Under our arm runs a steel bar, 20 mm wide, with a 3.5 mm cable along its underside. Cover the cable from 95 to 200 mm, measured from the bar's first pivot. Heights are from the bar's underside.

The cable's centre lies 3.6 mm below the bar and 6 mm to one side of its centreline. On the other side, 3 mm off centre, the bar has M3 threads at 105 and 193 mm. A smoke hose runs close beneath: its top is 8.2 mm below the bar. A clip's tab ends at 91 mm.

Clients look up at this from the couch, and staff wipe it with disinfectant every day, so it wants a smooth skin without screw heads to catch a cloth. No load beyond a careless hand. 200 a year.

A smooth face that wipes clean decides for moulded ABS, even at 200 a year, so the tool has to be simple. The part is an open trough with 1.5 degrees of draft, and its open ends lean 5 degrees so that core and cavity shut on each other there. No slides are needed.

It runs from 93 to 205 mm. The floor is 7.7 mm below the bar, which leaves 0.5 mm to the hose. With a 2.2 mm wall there is 5.5 mm inside for the 3.5 mm cable. The sides rise 7 mm past the bar's underside with about 1 mm of gap, so the bar's edges and the cable are both hidden.

Two hollow bosses stand against the bar at the M3 threads. The screw heads sit deep inside them, below the outer skin. The bosses clear the cable by about 2 mm.

The model, in build123d:

```python
"""Cable cover. A trough under the lower bar. x runs from the bar's first pivot; z = 0 is at the pivots' axis, 9 above the bar's underside."""

from math import acos, radians, sin, tan
from build123d import *

Z = Vector(0, 0, 1)
COVER_T = 2.2
DRAFT = tan(radians(1.5))
CAST_R = 0.6
CLEARANCE = {3: 3.4, 4: 4.5, 5: 5.5, 6: 6.6, 8: 8.4}
UPPER_L = 235
BAR_W = 20
BAR_WEB = 9
CABLE_COVER = (93, 205)
COVER_FIXINGS = [(105, 3), (193, 3)]


def outline(points, plane=Plane.XY):
    """A face through corners (u, v), or (u, v, radius) where they are rounded."""
    corners, ends = [Vector(*p[:2]) for p in points], []
    for k, p in enumerate(corners):
        if radius := points[k][2] if len(points[k]) > 2 else 0:
            a, b = (corners[k - 1] - p).normalized(), (corners[(k + 1) % len(corners)] - p).normalized()
            half = acos(a.dot(b)) / 2
            ends.append((p + a * (radius / tan(half)), p + (a + b).normalized() * (radius / sin(half) - radius), p + b * (radius / tan(half))))
        else:
            ends.append((p,))
    edges = []
    for end, following in zip(ends, ends[1:] + ends[:1]):
        edges += [Edge.make_three_point_arc(*end)] if len(end) > 1 else []
        edges += [Edge.make_line(end[-1], following[0])] if (end[-1] - following[0]).length > 1e-6 else []
    face = Face(Wire(edges))
    return plane * (face if face.normal_at().Z > 0 else -face)


def across(points, width, mode=Mode.ADD):
    """Extrudes a side view (x, z) evenly to both sides."""
    extrude(outline(points, Plane.XZ), width / 2, both=True, mode=mode)


def round_inside(builder, radius=CAST_R, where=lambda middle: True):
    """Rounds the sharp inside corners of a casting or moulding."""
    solid, sides = builder.part.solid(), {}
    for face in solid.faces():
        for edge in face.edges():
            sides.setdefault(edge, []).append(face.normal_at(edge @ 0.5))
    sharp = [(edge, (n[0] - n[1]).normalized()) for edge, n in sides.items() if len(n) == 2 and n[0].dot(n[1]) < 0.94 and where(edge @ 0.5)]
    fillet([edge for edge, across_it in sharp if solid.is_inside(edge @ 0.5 + across_it * 0.1)], radius)


def post_cone(at, d, length):
    """A moulded boss or pin that hangs from at and widens downward."""
    return Solid.make_cone(d / 2, d / 2 + DRAFT * length, length, Plane(at, z_dir=-Z))


def screw_pin(at):
    """The mould's pin for an M3 screw under a boss whose top is at."""
    return post_cone(Vector(at) + Z * 0.5, CLEARANCE[3], 3.5) + post_cone(Vector(at) - Z * COVER_T, 6.4, 25)


TROUGH_TOP, TROUGH_LOW, SHUT_OFF = -2, -BAR_WEB - 7.7, 5  # the open ends lean by the angle at which the mould shuts on them
TROUGH_LEAN = tan(radians(SHUT_OFF)) * (TROUGH_TOP - TROUGH_LOW)
TROUGH_SIDE = [(CABLE_COVER[0], TROUGH_TOP), (CABLE_COVER[0] + TROUGH_LEAN, TROUGH_LOW), (CABLE_COVER[1] - TROUGH_LEAN, TROUGH_LOW), (CABLE_COVER[1], TROUGH_TOP)]


def trough(inset):
    """The cable cover's outside, or the room in it."""
    y, low = BAR_W / 2 + 3.2 - inset, TROUGH_LOW + inset
    foot = y - DRAFT * (TROUGH_TOP - low)
    return outline([(-y, TROUGH_TOP), (-foot, low, 4 - inset), (foot, low, 4 - inset), (y, TROUGH_TOP)], Plane.YZ)


with BuildPart() as part:
    extrude(trough(0), UPPER_L)
    extrude(trough(COVER_T), UPPER_L, mode=Mode.SUBTRACT)
    across(TROUGH_SIDE, 2 * BAR_W, Mode.INTERSECT)
    for at in COVER_FIXINGS:
        add(post_cone((*at, -BAR_WEB), 9.6, 6.5))
    round_inside(part)
    for at in COVER_FIXINGS:
        add(screw_pin((*at, -BAR_WEB)), mode=Mode.SUBTRACT)

result = part.part
```
